Five of these in each toy bank, 500,000 a year, serve as electrical contacts: two in a tray, where a coin of 16 to 30 mm lies across them, and three as terminals where a child clamps bare wires. Each is fixed for good in plastic 4.2 mm thick with a hole 4.1 to 4.2 mm across, hexagonal at the terminals, in the tray at 10 mm spacing and 0.8 mm below the surrounding floor, with 5.6 mm of room across its far end at the terminals. A push-in cap with a 2.7 mm core, 4.7 mm long and centred in the bore by three crush ribs, presses wire ends of 0.38 mm flat to 0.25 mm against the bore's wall, from the outer end at the terminals and from the inner end in the tray; the current is 0.22 A running and 0.83 A with the motor stalled, indoors.

It has to conduct, stay bright under coins and fingers, and be clinched in place, so it is headed and hollowed from brass C260 wire and nickel plated. At half a million a year heading wastes little metal.

The bore is 2.7 + 2 × 0.25 = 3.2 mm, so the cap's core, kept central by its ribs, wedges even a single wire against it. A 4 mm shank leaves a 0.4 mm wall, thin enough to flare to 5.2 mm once it is through the plastic, and the flare fits the 5.6 mm room.

The head is 1.1 mm high and stands 0.3 mm above the tray's floor, so the coin touches metal first. At 7.2 mm across, two heads leave 2.8 mm between them. The head's edges are rounded by 0.9 mm and the tail's mouth by 0.5 mm, because wires bend over both ends.

The model, in build123d:

```python
"""Eyelet. As set: the head stands on z = 0, and the tail is flared under the grip."""

from build123d import *

SINK = 0.5  # radius of the tail's mouth
EYELET_D, EYELET_BORE, EYELET_GRIP, EYELET_HEAD, EYELET_FLARE, EYELET_ROUND = 4, 3.2, 4.2, (7.2, 1.1), (5.2, 0.5), 0.9


def outline(*corners, radius=0):
    with BuildSketch() as sketch:
        with BuildLine():
            Polyline(*corners, close=True)
        make_face()
        if radius:
            fillet(sketch.vertices(), radius)
    return sketch.sketch


bore, shank, (head_d, head_h), (flare_d, flare_h) = EYELET_BORE / 2, EYELET_D / 2, EYELET_HEAD, EYELET_FLARE
with BuildPart() as eyelet:
    with BuildSketch(Plane.XZ) as section:
        add(outline((bore, head_h), (bore, -EYELET_GRIP - flare_h), (flare_d / 2, -EYELET_GRIP - flare_h), (flare_d / 2, -EYELET_GRIP), (shank, -EYELET_GRIP), (shank, 0), (head_d / 2, 0), (head_d / 2, head_h)))
        fillet(section.vertices().group_by(Axis.Y)[-1], EYELET_ROUND)
        fillet(section.vertices().group_by(Axis.Y)[0].sort_by(Axis.X)[0], SINK)
    revolve(axis=Axis.Z)

result = eyelet.part
```
